- Twelve of these members tie the left and right sides of a cabinet frame together: at the foot, at the top, round an equipment bay, and under the tracks of two sliding chambers.
- They stand between flat faces of 30 mm square posts and rails, 468 mm apart and parallel. Each is centred on its post or rail, whose edges are rounded to 4 mm. At the front tube of the upper chamber, each rail has a spare 9 mm hole at mid-height, which just reaches under the tube's rear wall.
- Heaviest duty: at the foot, a caster wheel may push up with 1,420 N (half of 290 kg, on an uneven floor), up to 82 mm from an end and up to 88 mm to one side of the tube's axis. The caster's plate is welded to the tube and to the side rail. It also holds a levelling foot, which may push up as hard while the cabinet is being levelled, 29 mm from the tube's end and 165 mm to one side of its axis.
- The joints must be stiff, because the frame also resists a 500 N sideways pull at its top.
- Deionized water may drip on them in a cleanroom, so no rust and no paint.
- 720 a year, all alike.

At 720 a year this is the frame's commonest tube, so it is kept to two square cuts and one hole. It is 30 x 3 mm square tube in 304, 468 mm long, the same section as the posts and rails that it meets. Its ends are welded all round, which gives the stiff corners that the sideways pull needs. Two walls of each end sit flat on the face; the other two stand over its rounded edges, where the weld must fill the groove. Only at the two spare holes does the weld stop, just above and below them.

The casters push up close to the ends, so bending stays small: 1,420 N x 82 mm = 116 N m at most, and over a section modulus of about 2,480 mm³ that is 47 MPa. The wheel also stands beside the tube and twists it. Even if the side rail took no load, that would be 1,420 N x 88 mm = 125 N m, or 29 MPa of shear in the walls. Together they make at most 69 MPa, about a third of the 205 MPa at which 304 yields. The levelling foot bends the tube less but twists it more: again without help from the side rail, 1,420 N x 165 mm = 234 N m, or 54 MPa of shear. The push itself adds 10 MPa in the side walls. That makes 64 MPa, a little over half of the 118 MPa at which 304 yields in shear.

Welding closes both ends. Air heated inside would then blow out through the last of the molten seam and leave pores. A 3 mm hole in the middle of one side wall lets it escape. The hole lies at mid-height, where bending hardly stresses the wall.

The part in OpenSCAD (millimetres):

```openscad
// Cross tube, drawn upright on its left end.
// In the frame it lies level, with its +Y wall upright and to the rear.

$fn = 96;

WIDTH = 540;
SKIN_T = 6;
TUBE = 30;
TUBE_WALL = 3;
TUBE_R = 4;
WELD_VENT = 3;
POST_X = WIDTH / 2 - SKIN_T - TUBE / 2;
CROSS_LENGTH = 2 * POST_X - TUBE;

eps = 0.01;

module rounded_square(size, r) {
    offset(r = r)
        square(size - 2 * r, center = true);
}

// Frame tube along Z.
module square_tube(length) {
    linear_extrude(height = length)
        difference() {
            rounded_square(TUBE, TUBE_R);
            rounded_square(TUBE - 2 * TUBE_WALL, TUBE_R - TUBE_WALL);
        }
}

difference() {
    square_tube(CROSS_LENGTH);

    // Weld vent through the +Y wall
    translate([0, TUBE / 2 - TUBE_WALL - eps, CROSS_LENGTH / 2])
        rotate([-90, 0, 0])
            cylinder(d = WELD_VENT, h = TUBE_WALL + 2 * eps);
}
```
